Two upright sides carry a reception robot's torso; this is the left one. Positions are x from the robot's middle, y back from the wheel axle and z above the deck, in mm. The deck has M5 threads at x 113, y −72 and 95, and wheel guides end there in M5 at y ±42. A neck plate with plain holes lies at z 660, x 89, y −30 and 35. In front a screen carrier with M4 threads leans back 10°, at x 89, (y,z) (−123,264) and (−74,545). A rear plate with plain holes leans forward 8°, at x 113, (136,121), (106,339) and (75,557); a computer 180 wide hangs inside it. The arm's servo stands at x 100, (0,607), with a 28 register and M3 on a 26 square. Cover supports take M4 at (12,202), (12,492) and (22,555). Each side bears 24 N m from a push at the head. Yearly need: 600.

Five neighbours on four edges suggest one folded sheet: 2 mm DC01 steel, laser cut, with a flange on each edge, then zinc plated.

The flanges' directions follow the screws. Foot and rear turn outward to reach x 113, which leaves 200 mm between the webs for the 180 mm computer. Top and front turn inward to x 89. Each has an 18 mm leaf with the screws at its middle.

The push of 24 N m over foot screws 167 mm apart gives about 140 N, light work for M5. The foot also lies over the wheel guides, and 6.6 mm holes there let their screws clamp them where they stand.

Neck and rear plates have plain holes, so their flanges get 5.4 mm holes for M4 clinch nuts and the screws go in from outside. The front flange has plain 4.5 mm holes. A 28.3 mm hole lets the servo's register through. Four round openings, 40 to 140 mm across, lighten the web.

CAD program (CadQuery, mm):

```python
"""Left side plate. Here z is measured from the floor; the deck's top, the brief's zero, lies at z 205."""

import math
import cadquery as cq

FRONT_LEAN, BACK_LEAN = 10, 8
SCREEN_Z = 686
HATCH_Z = 560
FLANK_SCREW = (153.7, 22, 760)  # holds the rear shell, behind each arm
LUG = (20, 12, 34)
RIB_T = 12
RIB_ARM_Z = (407, 697)
SHOULDER_Z = 812
CARRIER_X = 113
GUIDE_Y = 42
GUIDE_TOP_HOLE = 6.6
DECK_Z, DECK_T = 200, 5
DECK_TOP = DECK_Z + DECK_T
SHEET = 2
SIDE_X, SIDE_FLANGE = 100, 18
FOOT_SCREWS = [(s * CARRIER_X, y) for s in (1, -1) for y in (-72, 95)]
CHEST = cq.Plane((0, -114.3, SCREEN_Z), (1, 0, 0), (0, -1, math.tan(math.radians(FRONT_LEAN))))  # touches the chest; y runs up it
SPINE = cq.Plane((0, 148.9, HATCH_Z), (-1, 0, 0), (0, 1, math.tan(math.radians(BACK_LEAN))))  # touches the back
CARRIER_DEPTH = 27
REAR_DEPTH = 43
CARRIER_SCREWS = [(s * 89, y) for s in (1, -1) for y in (-215, 70)]
REAR_SCREWS = [(s * 113, y) for s in (1, -1) for y in (-230, -10, 210)]
SERVO_HOLES = 26
SERVO_PILOT = 28
NECK_Z = 865
NECK_SCREWS = [(s * 89, y) for s in (1, -1) for y in (-30, 35)]
CLEAR = {3: 3.4, 4: 4.5, 5: 5.5, 6: 6.6}
CLINCH_HOLE = {3: 4.2, 4: 5.4}
SIDES = (1, -1)  # the robot's left and right


def square(width, height=None, at=(0, 0)):
    return [(at[0] + sx * width / 2, at[1] + sy * (height or width) / 2) for sx in SIDES for sy in SIDES]


def holes(plane, points, z, diameter, depth):
    """Cutters for holes, down from height z over the plane."""
    return cq.Workplane(plane).workplane(offset=z).pushPoints(points).circle(diameter / 2).extrude(-depth)


def flange(a, b, way, length, t=SHEET, corner=4):
    """A flange folded up (way 1) or down (-1) from the edge a to b of the web, which lies left of that edge; inside radius t."""
    start, end, up = cq.Vector(SIDE_X, *a), cq.Vector(SIDE_X, *b), cq.Vector(1, 0, 0)
    along = (end - start).normalized()
    out = along.cross(up)
    c = math.sqrt(0.5)

    def p(x, y):
        return (x, y if way > 0 else t - y)

    return (
        cq.Workplane(cq.Plane(end, out, along * -1))
        .moveTo(*p(0, 0))
        .threePointArc(p(2 * t * c, 2 * t * (1 - c)), p(2 * t, 2 * t))
        .lineTo(*p(2 * t, 2 * t + length))
        .lineTo(*p(t, 2 * t + length))
        .lineTo(*p(t, 2 * t))
        .threePointArc(p(t * c, t * (2 - c)), p(0, t))
        .close()
        .extrude((end - start).Length)
        .faces(">X" if way > 0 else "<X")
        .edges()
        .filter(lambda e: e.Length() < 2 * t)
        .fillet(corner)
    )


RIB_SCREWS = [((RIB_T + LUG[1]) / 2, z) for z in RIB_ARM_Z]
GUIDES = [(s * CARRIER_X, y * GUIDE_Y) for s in SIDES for y in (-1, 1)]
CARRIER_BACK, REAR_INSIDE = CARRIER_DEPTH + SHEET, REAR_DEPTH + SHEET

front = [CHEST.toWorldCoords((0, y, -CARRIER_BACK - 2 * SHEET)).toTuple()[1:] for y in (165, -290)]
rear = [SPINE.toWorldCoords((0, y, -REAR_INSIDE - 2 * SHEET)).toTuple()[1:] for y in (-255, 238)]
foot, top = [(y, DECK_TOP + 2 * SHEET) for y in (-85, 118)], [(y, NECK_Z - 2 * SHEET) for y in (50, -44)]

web = cq.Workplane("YZ", origin=(SIDE_X, 0, 0)).polyline([*foot, *rear, *top, *front]).close()
for y, z, diameter in ((10, 325, 140), (0, 490, 140), (2, 635, 100), (2, 730, 40)):
    web = web.pushPoints([(y, z)]).circle(diameter / 2)
plate = (
    web.pushPoints([(0, SHOULDER_Z)])
    .circle((SERVO_PILOT + 0.3) / 2)
    .pushPoints(square(SERVO_HOLES, at=(0, SHOULDER_Z)))
    .circle(CLEAR[3] / 2)
    .pushPoints([FLANK_SCREW[1:], *RIB_SCREWS])
    .circle(CLEAR[4] / 2)
    .extrude(SHEET)
)
for edge, way in ((foot, 1), (rear, 1), (top, -1), (front, -1)):
    plate = plate.union(flange(*edge, way, SIDE_FLANGE))

result = (
    plate.cut(holes(cq.Plane.XY(), FOOT_SCREWS, DECK_TOP + SHEET, CLEAR[5], SHEET))
    .cut(holes(cq.Plane.XY(), GUIDES, DECK_TOP + SHEET, GUIDE_TOP_HOLE, SHEET))
    .cut(holes(cq.Plane.XY(), NECK_SCREWS, NECK_Z, CLINCH_HOLE[4], SHEET))
    .cut(holes(CHEST, CARRIER_SCREWS, -CARRIER_BACK, CLEAR[4], SHEET))
    .cut(holes(SPINE, REAR_SCREWS, -REAR_INSIDE, CLINCH_HOLE[4], SHEET))
)
```
